Design the side plate that holds a winch's line guide together inside its flooded housing. From the axis of the 8 mm drum shaft, which enters from outside, it carries a gear of 7 mm bore, chamfered 0.5 mm on the side toward the plate, at 6.7 mm aft and 25.1 down, the 4 mm journal of a guide screw at 13.5 aft and 50.2 down, and a tie rod with a 3.08 mm end at 35.5 aft and 50.2 down. A stud with a 3.08 mm shank and an 8 mm head caps the gear, its head 6.9 mm off the plate's inner face. The plate slides up between housing ribs, 25.1 mm apart at 24 below the shaft and 24.4 at 10 above, to a stop at 10.3 above. The housing wall is 3 mm from its inner face. A jam at rated torque loads the gear with 98 N at 2 mm and 44 N at 6.2 mm from that face. 5,000 a year.

Shaft, journal and gear all run in or on this plate, wet and without grease, so it is moulded acetal, 2.5 mm thick.

The gear's axle decides the shape. A 3 mm pin held only in the plate would lever about the middle of its hole with 98 x 3.25 + 44 x 7.45 = 646 N mm. With the direct push of 142 N, that is about 142 / (3 x 2.5) + 6 x 646 / (3 x 2.5²) = 226 MPa on the hole's wall. Acetal can't bear that. So a trunnion 6.8 mm across and 6.9 high is moulded on, with a 0.5 mm root radius, and the stud goes through it. With 98 x 2 + 44 x 6.2 = 470 N mm at its root, the tube alone then sees 16 MPa in bending.

The upper part is 24 mm wide to slide between the ribs, and ends 10 mm above the shaft, just short of the stop. The foot reaches aft to the tie rod.

The shaft's hole is 8.3 mm with a 0.5 mm lead-in on the outer face. The screw's journal gets 4.2 mm, and stud and rod 3.0 for a press fit. The gate sits on the foot's edge, which touches nothing.

The model, in FreeCAD:

```python
"""Reel cheek. The origin lies on the drum shaft's axis, in the plate's outer face; x runs aft, y down and z inward."""

import math

import FreeCAD as App
import Part
from FreeCAD import Vector

SHAFT_D = 8
MODULE = 0.8
PINION = 20
WHEEL = 45
GEAR_SPAN, GEAR_ANGLE, GUIDE_SPAN = MODULE * (PINION + WHEEL) / 2, 15, 22
CHEEK_T = 2.5
CHEEK_W = 24
CHEEK_TOP = 10
CHEEK_LEAD_IN = 0.5
STUD_L = 6.9
EDGE = 0.3
CLUSTER_BORE, TRUNNION_PLAY, TRUNNION_ROOT = 7, 0.2, 0.5  # the cluster gear runs on a trunnion of the cheek, which the stud stiffens and caps
JOURNAL_D = 4


def outline(points, r, height):
    """A polygonal plate with its corners rounded to r."""
    corners = [Vector(x, y, 0) for x, y in points]
    plate = Part.Face(Part.makePolygon(corners + corners[:1])).extrude(Vector(0, 0, height))
    return plate.makeFillet(r, [e for e in plate.Edges if e.BoundBox.ZLength > height / 2])


GEAR_WAY = Vector(math.sin(math.radians(GEAR_ANGLE)), 0, -math.cos(math.radians(GEAR_ANGLE)))
CLUSTER_AT, SCREW_AT = GEAR_WAY * GEAR_SPAN, GEAR_WAY * (2 * GEAR_SPAN)
ROD_AT = SCREW_AT + Vector(GUIDE_SPAN, 0, 0)


def across(spots):
    """Turns spots given as x and height above the shaft into x and y, which points down."""
    return [(x, -z) for x, z in spots]


CHEEK_FOOT = [(ROD_AT.x + 5.5, -45), (ROD_AT.x + 5.5, -56.5), (7, -56.5)]


def cheek_holes(shaft):
    """The shaft comes in from the face at z = 0."""
    holes = []
    for spot, d, depth in (
        (Vector(), shaft + 0.3, CHEEK_T),
        (CLUSTER_AT, 3, CHEEK_T + STUD_L),
        (SCREW_AT, JOURNAL_D + 0.2, CHEEK_T),
        (ROD_AT, 3, CHEEK_T),
    ):
        holes.append(Part.makeCylinder(d / 2, depth, Vector(spot.x, -spot.z, 0)))
    lead_in = (shaft + 0.3) / 2 + CHEEK_LEAD_IN
    holes.append(Part.makeCone(lead_in, lead_in - 1, 1))
    return holes


half, trunnion = CHEEK_W / 2, Vector(CLUSTER_AT.x, -CLUSTER_AT.z, CHEEK_T)
trunnion_r = (CLUSTER_BORE - TRUNNION_PLAY) / 2

cheek = outline(across([(-half, CHEEK_TOP), (half, CHEEK_TOP), (half, -28), *CHEEK_FOOT, (-half, -34)]), 3, CHEEK_T)
cheek = cheek.fuse(Part.makeCylinder(trunnion_r, STUD_L, trunnion)).removeSplitter()

root = [
    e for e in cheek.Edges
    if isinstance(e.Curve, Part.Circle)
    and abs(e.Curve.Radius - trunnion_r) < 1e-4
    and abs(e.CenterOfMass.z - CHEEK_T) < 1e-4
]
cheek = cheek.makeFillet(TRUNNION_ROOT, root)

rim = [e for e in cheek.Edges if abs(e.CenterOfMass.z - CHEEK_T - STUD_L) < 1e-4]
cheek = cheek.makeChamfer(EDGE, rim)

for hole in cheek_holes(SHAFT_D):
    cheek = cheek.cut(hole)

result = cheek.removeSplitter()
Part.show(result)
```
